A steering shaft's steel head needs a quiet, low-friction surface where it slides 113 mm inside a steel tube. Measured from the head's end, the 17.5 mm core runs on past 60 mm, and from 7 to 53 mm it has 12 teeth of module 1.5 and 25 degrees pressure angle, 20 mm across the tips and 2.4 mm thick on the 18 mm pitch circle. Four 6 mm spring pockets open midway between two teeth, at 12, 22, 32 and 42 mm. The tube's grooves are 2.3 mm wide at their floors, 10.65 mm from the axis, with flanks leaning 30 degrees and lands at 9.4 mm; the land over the pockets is missing. Pulled out, the head's tail meets a 45 degree cone that closes to 18 mm, with up to 500 N. Pushed in, its nose meets a flat plug, also with up to 500 N. Rotary play may be 0.5 degrees, torque is up to 231 N m, and it gets damp and 80 °C. Yearly need: 200,000.

Acetal slides quietly on greased steel, and moulding it over the teeth needs no fastening. Moulding alone would not hold the play, so the teeth are moulded with stock and milled to size.

- The film is 0.55 mm on the tips and about 0.7 on the flanks. It leaves 0.03 mm of play a flank, or 0.40 degrees. Swelling of 0.8%, about doubled because the steel holds the film sideways, takes at most about 0.013 mm of that.
- For 7 mm at each end the teeth are all plastic, which locks the coating round the ends of the steel teeth. Being thicker, they swell more, so their flanks stand 0.08 mm further back and never bear.
- Two teeth are merged into one block to suit the missing land. The halves then go together at one angle only, and the pockets open through this block.
- Both ends are chamfered at 45 degrees. The nose leads in; the tail lies flat on the tube's cone.
- A 1 mm skin covers the shaft's end and meets the plug.

CAD program (FreeCAD, mm):

```python
"""Spline coating."""

from math import acos, cos, degrees, pi, radians, sin, tan
import FreeCAD as App
import Part
from FreeCAD import Vector

SHAFT_D = 17.5
TEETH, MODULE, PRESSURE, TOOTH_W, TOOTH_ROOT, TOOTH_TIP = 12, 1.5, 25, 2.4, SHAFT_D / 2, 10  # the steel teeth
HEAD_L, HEAD_END_R, BAND, NOSE_T = 60, 9.1, 7, 1  # in a band at each end of the head the teeth are all plastic
FILM, COAT_TIP_W, COAT_FLANK = 0.55, 2.35, 30  # the plastic teeth over them, cut to size after moulding
BAND_RELIEF = 0.08  # the bands' flanks stand back and never bear
PAD_XS, PAD_ROLL, POCKET_D = (12, 22, 32, 42), 1.5 * 360 / TEETH - 90, 6


def polar(r, angle):
    return r * cos(radians(angle)), r * sin(radians(angle))


def toothed(count, flank):
    """Outline of equal teeth round the origin, from one flank's (radial, half width) corners."""
    tooth = [(u, -w) for u, w in flank] + flank[::-1]
    turns = [2 * pi * k / count for k in range(count)]
    return [(u * cos(a) - w * sin(a), u * sin(a) + w * cos(a)) for a in turns for u, w in tooth]


def involute(r, pitch_r, width):
    """The point at radius r on the flank of a tooth that has this width on its pitch circle."""
    angle = radians(PRESSURE)
    roll = acos(pitch_r * cos(angle) / r)
    return polar(r, degrees(width / 2 / pitch_r + tan(angle) - angle - tan(roll) + roll))


def spline():
    """Root, middle and tip of each flank of the sliding spline's steel teeth."""
    return toothed(TEETH, [involute(r, MODULE * TEETH / 2, TOOTH_W) for r in (TOOTH_ROOT, (TOOTH_ROOT + TOOTH_TIP) / 2, TOOTH_TIP)])


def coated(play=0):
    """The coated teeth, grown by play on their flanks.
    The second and third teeth are one block, so that the halves go together at one angle only."""
    lean, root, tip = radians(COAT_FLANK), TOOTH_ROOT + FILM - 0.15, TOOTH_TIP + FILM
    outline = toothed(TEETH, [(u, COAT_TIP_W / 2 + (tip - u) * tan(lean) + play / cos(lean)) for u in (root, tip)])
    return outline[:7] + outline[9:]


def pocket_room():
    """The springs' pockets, from the axis out through the block tooth."""
    pockets = [Part.makeCylinder(POCKET_D / 2, SHAFT_D, Vector(x, 0, 0)) for x in PAD_XS]
    return Part.makeCompound(pockets).rotated(Vector(0, 0, 0), Vector(1, 0, 0), PAD_ROLL)


def prism(outline, start, end):
    """A (y, z) outline drawn out along x."""
    points = [Vector(start, y, z) for y, z in outline]
    return Part.Face(Part.makePolygon(points + points[:1])).extrude(Vector(end - start, 0, 0))


def splined(outline, start, end):
    """A spline's teeth drawn out along x, with an arc through the three points of each flank, and round tips."""
    points = [Vector(start, y, z) for y, z in outline]
    teeth = []
    for k in range(0, len(points), 6):
        a, b, c, d, e, f = points[k:k + 6]
        crest = Vector(start, *polar(TOOTH_TIP, 360 * k / len(points)))
        section = Part.Wire([
            Part.Arc(a, b, c).toShape(),
            Part.Arc(c, crest, d).toShape(),
            Part.Arc(d, e, f).toShape(),
            Part.LineSegment(f, a).toShape(),
        ])
        teeth.append(Part.Face(section).extrude(Vector(end - start, 0, 0)))
    return teeth


def make_inner_shaft():
    """The shaft's length inside the head, with its steel teeth."""
    shaft = Part.makeCylinder(SHAFT_D / 2, HEAD_L, Vector(0, 0, 0), Vector(1, 0, 0))
    return shaft.fuse(splined(spline(), BAND, HEAD_L - BAND))


def coated_head():
    """The coating's outside. Its teeth are chamfered at both ends: the nose leads in, and the tail meets the tube's closed mouth."""
    band, tail = coated(-BAND_RELIEF), HEAD_L - BAND
    profile = [(-NOSE_T, 0), (-NOSE_T, 3), (-0.9, HEAD_END_R), (1.1, HEAD_END_R + 2), (HEAD_L - 2, HEAD_END_R + 2),
               (HEAD_L, HEAD_END_R), (HEAD_L, 0), (-NOSE_T, 0)]
    envelope = Part.Face(Part.makePolygon([Vector(x, r, 0) for x, r in profile])).revolve(
        Vector(0, 0, 0), Vector(1, 0, 0), 360)
    teeth = prism(band, -NOSE_T, BAND).fuse([prism(coated(), BAND, tail), prism(band, tail, HEAD_L)])
    return teeth.removeSplitter().common(envelope)


result = coated_head().cut(make_inner_shaft()).cut(pocket_room())
Part.show(result)
```
